- First gear on the motor of a small geared drive, used for wheels and brushes.
- Datum: the motor's mounting face. The shaft is 2 mm, knurled, and ends 6 mm above it; the gearbox floor reaches up to 1.8 mm.
- Drives a nylon gear of 46 teeth, module 0.5, 20°, profile shift −0.3, 14.5 mm away, with its teeth from 2.6 to 5.4 mm.
- Reduction in this stage: 3.83 to 1.
- Torque: 3 mN m running, 11.5 mN m stalled. Speed: up to 8,100 rpm.
- Greased for life, closed box, should be quiet.
- 240,000 a year.

The stage asks for 46 / 3.83 = 12 teeth. So few would be undercut at the root; a profile shift of +0.3 just avoids that, and with the wheel's −0.3 it keeps the 14.5 mm centre distance.

Loads are small: 11.5 mN m at a 3 mm pitch radius is under 4 N. Speed and noise matter more. Acetal runs quietly against nylon with little grease, and at 240,000 a year moulding gives finished teeth without cutting.

The pinion is 3.5 mm long and sits from 2.1 to 5.6 mm above the motor's face. It clears the floor by 0.3 mm, covers the whole width of the mating teeth and stays on the shaft.

The bore is 1.94 mm, so it presses onto the knurled shaft with 0.06 mm of interference. About 1.5 mm of material remains between bore and tooth roots to hold that grip.

CAD program (CadQuery, mm):

```python
"""Motor pinion. Z = 0 at its lower end, 2.1 above the motor's face."""

import math
import cadquery as cq

FINE = 0.5
SHIFT = 0.3
BACKLASH = 0.1
PINION_TEETH = 12
PINION_W = 2.1
SECOND_W = 5.8
MOTOR_370 = (24.4, 30.8, 2, 6, 3, 17, 16)


def polar(r, angle):
    return r * math.cos(math.radians(angle)), r * math.sin(math.radians(angle))


def involute(module, teeth, shift):
    """A 20 degree spur gear, with a tooth on +X."""
    pitch, pressure = module * teeth / 2, math.radians(20)
    base, tip, root = pitch * math.cos(pressure), pitch + module * (1 + shift), pitch - module * (1.25 - shift)
    thickness = module * (math.pi / 2 + 2 * shift * math.tan(pressure)) - BACKLASH / 2

    def half(r):
        roll = math.acos(min(base / r, 1))
        return math.degrees(thickness / (2 * pitch) + math.tan(pressure) - pressure - math.tan(roll) + roll)

    radii, step = (root, (root + tip) / 2, tip), 360 / teeth
    outline = cq.Workplane("XY").moveTo(*polar(root, -half(root)))
    for k in range(teeth):
        middle = step * k
        up, down = ([polar(r, middle + side * half(r)) for r in radii] for side in (-1, 1))
        if k:
            outline = outline.lineTo(*up[0])
        outline = outline.threePointArc(up[1], up[2]).lineTo(*down[2]).threePointArc(down[1], down[0])
    return outline.close()


def make_motor_pinion():
    return (
        involute(FINE, PINION_TEETH, SHIFT)
        .extrude(SECOND_W - 0.2 - PINION_W)
        .faces(">Z")
        .workplane(origin=(0, 0, 0))
        .hole(MOTOR_370[2] - 0.06)
    )


result = make_motor_pinion()
```
